A chiller's mains supply sits in an opening of the front wall and is drawn out forwards for service. Please design what holds it there. All positions are from the supply's centre, seen from the front.

- Supply: 81 × 232 × 31 mm, 0.9 kg, earthed metal case. Its flat front face has M3 threads at x ±30, y ±85.
- Front wall: opening 86 × 242 mm. M3 standoffs at x ±49, y ±85 end 6.5 mm ahead of the wall, level with the supply's front face.
- Front moulding: leaves about 4.5 mm ahead of the standoffs, screw heads included. Its nearest bosses begin 60.6 mm to one side of the centre.

When the unit is jerked by its handle, the supply pulls down with 36 N. Metal parts must be earthed. The run is 2,000 a year.

The supply is narrower than its opening and has threads only in its front face, so something has to bridge from it to the standoffs. Both lie in one plane, and a flat plate does it without a bend: 109 × 232 × 1.5 mm, cut from 5052 aluminium.

Eight 3.4 mm holes take the screws, four into the supply and four into the standoffs. Taking out the outer four frees plate and supply together, and the supply follows through the opening.

The 36 N acts along the plate, where it is stiff. The supply's centre of mass lies about 15.5 mm behind, which adds 36 × 15.5 / 170 = 3.3 N of pull between the upper and lower screws. That is little for 1.5 mm sheet. With a 2.4 mm screw head the stack is 3.9 mm, inside the 4.5 mm available.

The width leaves about 6 mm to the nearest boss. I leave the plate bare, since powder would insulate it from the supply's earthed case.

The part in FreeCAD (millimetres):

```python
"""Supply plate. Carries the supply on standoffs behind the bezel

The origin is the centre of the supply's front face, and the front is at -x.
The brief's x runs along -y here, and its y along z.
"""

import FreeCAD as App
import Part
from FreeCAD import Vector

T = 1.5
M3_CLEAR = 3.4
SUPPLY_H = 232
SUPPLY_POST = 49
SUPPLY_HOLES = (30, 85)
X = Vector(1, 0, 0)

SUPPLY_SEATS = [Vector(-T, y * SUPPLY_HOLES[0], z * SUPPLY_HOLES[1]) for y in (-1, 1) for z in (-1, 1)]
SUPPLY_POSTS = [Vector(-T, y * SUPPLY_POST, z * SUPPLY_HOLES[1]) for y in (-1, 1) for z in (-1, 1)]


def holes(seats, d, depth=2 * T):
    return [Part.makeCylinder(d / 2, depth + T, seat - X * T, X) for seat in seats]


width = 2 * SUPPLY_POST + 11
part = Part.makeBox(T, width, SUPPLY_H, Vector(-T, -width / 2, -SUPPLY_H / 2))
part = part.cut(holes(SUPPLY_SEATS + SUPPLY_POSTS, M3_CLEAR))

result = part
Part.show(result)
```
